- Small gear on a stepper motor that swings a ball-throwing head left and right between shots.
- Mates with a toothed sector of acetal: module 0.8, 133 teeth to the full circle, 7 mm wide, its axis 60 mm from the motor's.
- Motor shaft: 5 mm with a flat 0.5 mm deep and 15 mm long. The flat begins level with the sector's lower face. A push-on ring goes on above the gear.
- Motion: ±24° at the head, up to 160°/s, reversing every shot.
- Load: the motor's full 0.36 N·m if the head hits something.
- Vented housing, no relubrication; play must not grow on the shaft.
- 3,000 pieces a year.

The 60 mm distance leaves 17 teeth for the pinion: 0.8 × (133 + 17) / 2 = 60. At a 20° pressure angle that is about the smallest count without noticeable undercut.

Acetal runs dry on steel, but against the sector's own acetal it wears fast and squeaks. The teeth must therefore get a thin coat of silicone grease with PTFE at assembly, meant to last for life. A blocked head puts 0.36 / 0.0068 = 53 N on a tooth, or 53 / (7 × 0.8 × 0.3) = 32 MPa, about half the yield strength.

The teeth are 8 mm long, 1 mm more than the sector, so a sector that sits slightly high keeps its full contact. A 9.6 mm hub above them brings the whole gear to 13 mm, nearly the full flat, which spreads the reversing load. The D bore is 0.08 mm under the shaft's diameter, a press fit that leaves no play. The flat's end stops the gear below and the ring stops it above.

CAD program (build123d, mm):

```python
"""Pan pinion."""

import math
from build123d import *

MODULE, BACKLASH = 1, 0.25  # backlash in modules
PAN_MODULE = 0.8
PINION_TEETH = 17
SECTOR_W = 7


def polar(radius, *angles):
    return [(radius * math.cos(math.radians(a)), radius * math.sin(math.radians(a))) for a in angles]


LOW = (Align.CENTER, Align.CENTER, Align.MIN)
CUT = Mode.SUBTRACT


def level(z):
    return Plane.XY.offset(z)


def flatted(d, flat, angle=90):
    """A circle with a flat so far from its middle."""
    with BuildSketch() as sketch:
        Circle(d / 2)
        with Locations(*polar(flat + d / 2, angle)):
            Rectangle(d, d, rotation=angle, mode=CUT)
    return sketch.sketch


def prism(plane, sketch, length, draft=0, mode=Mode.ADD):
    """Extrudes the sketch from the plane; draft narrows it as it goes."""
    for face in sketch.faces():
        face = plane * face
        extrude(face if length > 0 else -face, abs(length), taper=draft, mode=mode)


def pegs(plane, spots, d, length, draft=0, mode=Mode.ADD):
    """Round bosses of diameter d at the plane; draft narrows them as they go."""
    tip = d / 2 - abs(length) * math.tan(math.radians(draft))
    with Locations(*[Location(plane) * Location(spot, (0 if length > 0 else 180, 0, 0)) for spot in spots]):
        if draft:
            Cone(d / 2, tip, abs(length), align=LOW, mode=mode)
        else:
            Cylinder(d / 2, abs(length), align=LOW, mode=mode)


def gear(teeth, cone=0, depth=0, span=None, module=MODULE):
    """Involute teeth of 20 degrees, the first on +x. With a pitch cone angle: a bevel gear's section at this depth from its apex. With a span: a sector."""
    lean, pressure = math.cos(math.radians(cone)), math.radians(20)
    pitch = module * teeth / 2 / lean
    base, root, tip = pitch * math.cos(pressure), pitch - 1.25 * module, pitch + module
    start = max(base, root)

    def spot(k, hand, radius):
        roll = math.acos(min(base / radius, 1))
        half = (math.pi - BACKLASH) * module / 4 / pitch + math.tan(pressure) - pressure - math.tan(roll) + roll
        if cone:
            radius = depth * math.tan(math.radians(cone) + math.atan((radius - pitch) / pitch / math.tan(math.radians(90 - cone))))
        return polar(radius, 360 * k / teeth + hand * math.degrees(half) / lean)[0]

    flanks = []
    for k in range(-span, span + 1) if span else range(teeth):
        for hand in (-1, 1):
            flanks.append(Edge.make_three_point_arc(*[spot(k, hand, r) for r in (start, (start + tip) / 2, tip)]))
            if root < base:
                flanks.append(Edge.make_line(spot(k, hand, root), spot(k, hand, base)))
        flanks.append(Edge.make_line(spot(k, -1, tip), spot(k, 1, tip)))
        flanks.append(Edge.make_line(spot(k, 1, root), (0, 0) if k == span else spot(k + 1, -1, root)))
    if span:
        flanks.append(Edge.make_line((0, 0), spot(-span, -1, root)))
    with BuildSketch() as sketch:
        make_face(flanks)
    return sketch.sketch


PINION_H = SECTOR_W + 6

with BuildPart() as pinion:
    prism(level(0), gear(PINION_TEETH, module=PAN_MODULE), SECTOR_W + 1)
    pegs(level(SECTOR_W + 1), [(0, 0)], 9.6, PINION_H - SECTOR_W - 1, 2)
    prism(level(0), flatted(4.92, 1.96), PINION_H, mode=CUT)  # pressed on the stepper's 5 mm D shaft, between the flat's end and a push-on ring

result = pinion.part
```
